Each end of a drone's spray boom needs a fitting that joins the water line to a screwed-in part, a nozzle at the front and a flow meter at the rear. The datum is the end of the boom's aluminium tube, 22 mm outside and 18 mm inside. A thin water pipe, 8 mm outside and 7 mm inside, runs loose within it and stands 5 mm out of its end; it is sealed by an O-ring of 8 × 1.5 mm. The pipe's ends taper to 7.4 mm over their last 1 mm and have rounded edges, so that they don't cut the ring. The screwed-in parts have G1/4 male threads up to 12 mm long and seal with a ring under a shoulder about 18 mm across. Water is at 10 bar. The nozzle's tip, 87 mm beyond the tube, may be knocked sideways with 100 N. Crews change nozzles often, in the wet. That makes 240 fittings a year.

Frequent nozzle changes wear a thread, and it stays wet, so I turn this from stainless 303, which machines freely. A spigot 17.8 mm across and 20 mm long is bonded into the tube. A knock gives 100 N × 87 mm = 8.7 N m there, only about 16 MPa in the steel.

The body keeps the tube's 22 mm and stands out 24 mm. It is tapped G1/4 for 12 mm, with 3 mm of core beyond, and its end face takes the sealing ring. A plain round body would give a second spanner no hold, so each nozzle change would twist the bond and the boom. Two flats midway along it, 19 mm across and 10 mm long, take that spanner and leave 2.9 mm of wall over the thread.

The water pipe slides into an 8.1 mm bore and ends 0.5 mm short of a shoulder, so it is never jammed lengthwise. The O-ring lies 8 mm inside the tube's end, in a groove 10.5 mm across and 2 mm wide. That squeezes it by 0.25 mm, or 17%. The spigot's mouth is a wide cone that guides the pipe in.

CAD program (FreeCAD, mm):

```python
"""Lance end."""

import FreeCAD as App
import Part
from FreeCAD import Vector

G14_D = 13.16
LEAD_IN = 0.5
TUBE_PLAY = 0.2  # the spigot is this much smaller than the tube's bore, which leaves room for the adhesive
LANCE_D = 22
LANCE_WALL = 2
LINER = (8, 7)
LINER_PLAY = 0.1
O_GROOVE = (10.5, 2)
LANCE_END_L, LANCE_END_SPIGOT, LINER_PROUD, PORT_L = 24, 20, 5, 12
FLATS, FLATS_L = 19, 10  # across and along; a spanner holds the body here while a nozzle is changed
Z = Vector(0, 0, 1)


def turned(profile):
    """Revolves a profile of (radius, z) about z."""
    points = [Vector(r, 0, z) for r, z in profile]
    face = Part.Face(Part.makePolygon(points + points[:1]))
    return face.revolve(Vector(0, 0, 0), Z, 360)


SPIGOT_R = (LANCE_D - TUBE_PLAY) / 2 - LANCE_WALL
LINER_R = (LINER[0] + LINER_PLAY) / 2
LINER_END = 0.5
END_RING = -8
END_STOP, PORT_FLOOR, PORT_CORE = LINER_PROUD + LINER_END, LANCE_END_L - PORT_L - 3, 11.8
LANCE_END_PROFILE = [(SPIGOT_R - 1.5, -LANCE_END_SPIGOT), (SPIGOT_R - LEAD_IN, -LANCE_END_SPIGOT), (SPIGOT_R, LEAD_IN - LANCE_END_SPIGOT), (SPIGOT_R, 0), (LANCE_D / 2, 0), (LANCE_D / 2, LANCE_END_L - 1), (LANCE_D / 2 - 1, LANCE_END_L),
                     (G14_D / 2, LANCE_END_L), (G14_D / 2, LANCE_END_L - PORT_L), (PORT_CORE / 2, LANCE_END_L - PORT_L), (PORT_CORE / 2, PORT_FLOOR), (LINER[1] / 2, PORT_FLOOR), (LINER[1] / 2, END_STOP), (LINER_R, END_STOP), (LINER_R, 8 - LANCE_END_SPIGOT)]


def ring_groove(z):
    d, width = O_GROOVE
    return Part.makeCylinder(d / 2, width, Vector(0, 0, z - width / 2), Z)


def make_lance_end():
    """Bonded into the tube; tapped G1/4."""
    body = turned(LANCE_END_PROFILE)
    body = body.cut(ring_groove(END_RING))
    for x in (-FLATS / 2 - LANCE_D, FLATS / 2):
        corner = Vector(x, -LANCE_D / 2, (LANCE_END_L - FLATS_L) / 2)
        body = body.cut(Part.makeBox(LANCE_D, LANCE_D, FLATS_L, corner))
    return body


result = make_lance_end()
Part.show(result)
```
